A robot's climbing arm carries a toothed belt round two pulleys. When a stair edge presses the belt between them, something must back it. Two of these parts do so in each arm, one against each side plate; forty a year.

Datum: the small pulley's axis, u toward the large one. Pulleys: rim radius 47.8 mm at u = 0 and 72.1 mm at u = 150.4, the latter adjustable by ±3. Pitch radii are 48.5 and 72.8 mm. The belt's tooth tips run 3 mm inside the pitch line, on both runs. A guide ridge 6 mm wide runs along mid-width.

The side plates are 42 mm apart. Spacers join them at u = 55, 22 mm to each side of the centre line. They are 13 mm thick, with ends turned to 9 mm over the 10 mm next to each plate.

Load: up to 165 N per part from a stair edge, belt at 0.37 m/s, wet and gritty.

The belt slides over this part, so I choose HDPE: slippery, indifferent to water, easily milled from plate. One tooth, 4.4 mm wide, may carry the whole 165 N on a 10 mm thick shoe. That is 3.8 MPa, well inside what HDPE bears.

The upper and lower edges follow the belt 3.3 mm inside its pitch line, so the teeth pass with 0.3 mm to spare and touch down only under load. The ends are hollowed round the pulleys with 1.5 mm of clearance, and the large end allows for the ±3 mm of adjustment. What remains has a waist of 24.5 mm and backs about 85 mm of each run.

At 10 mm thick it fills the spacers' turned ends exactly. Their shoulders hold it against the plate, and 9.1 mm holes locate it, so it needs no screws. The 22 mm between the two shoes leaves the ridge free. Two further 12 mm holes pass through it.

The model, in build123d:

```python
"""Slide shoe."""

import math
from build123d import *

PITCH = 12.7
SMALL_TEETH = 24
TIP_TEETH = 36
SMALL_R, TIP_R = (teeth * PITCH / math.tau for teeth in (SMALL_TEETH, TIP_TEETH))
BELT_LAND = -0.7
GROOVE_FLOOR = -3.3
ARM_L = 150.4
TAKE_UP = 3  # tensioning travel each way
SCREW_V = 22
SPACER_U = 55
SHOE_T = 10
SHOE_GAP = 1.5
SPACER_END = 9
SIDES = (1, -1)


def polar(radius, angle):
    return radius * math.cos(math.radians(angle)), radius * math.sin(math.radians(angle))


def punch(diameter, points):
    with Locations(*points):
        Circle(diameter / 2, mode=Mode.SUBTRACT)


def slots(travel, width, points, turn=0):
    with Locations(*points):
        SlotCenterToCenter(travel, width, rotation=turn, mode=Mode.SUBTRACT)


def belt_outline(centres, near, far, mode=Mode.ADD):
    wrap = 90 + math.degrees(math.asin((far - near) / centres))
    (u0, v0), (u1, v1) = polar(near, wrap), polar(far, wrap)
    with BuildLine() as loop:
        ThreePointArc((centres + u1, -v1), (centres + far, 0), (centres + u1, v1))
        Line((centres + u1, v1), (u0, v0))
        ThreePointArc((u0, v0), (-near, 0), (u0, -v0))
        Line((u0, -v0), (centres + u1, -v1))
    make_face(loop.edges(), mode=mode)


def pair_at(*places):
    return [(u, s * SCREW_V) for u in places for s in SIDES]


with BuildPart() as shoe:
    with BuildSketch() as shape:
        belt_outline(ARM_L, SMALL_R + GROOVE_FLOOR, TIP_R + GROOVE_FLOOR)
        punch(2 * (SMALL_R + BELT_LAND + SHOE_GAP), [(0, 0)])
        slots(2 * TAKE_UP, 2 * (TIP_R + BELT_LAND + SHOE_GAP), [(ARM_L, 0)])
        fillet(shape.vertices(), 1.5)
        punch(SPACER_END + 0.1, pair_at(SPACER_U))
        punch(12, [(SPACER_U + 9, s * 39) for s in SIDES])
    extrude(amount=SHOE_T)

result = shoe.part
```
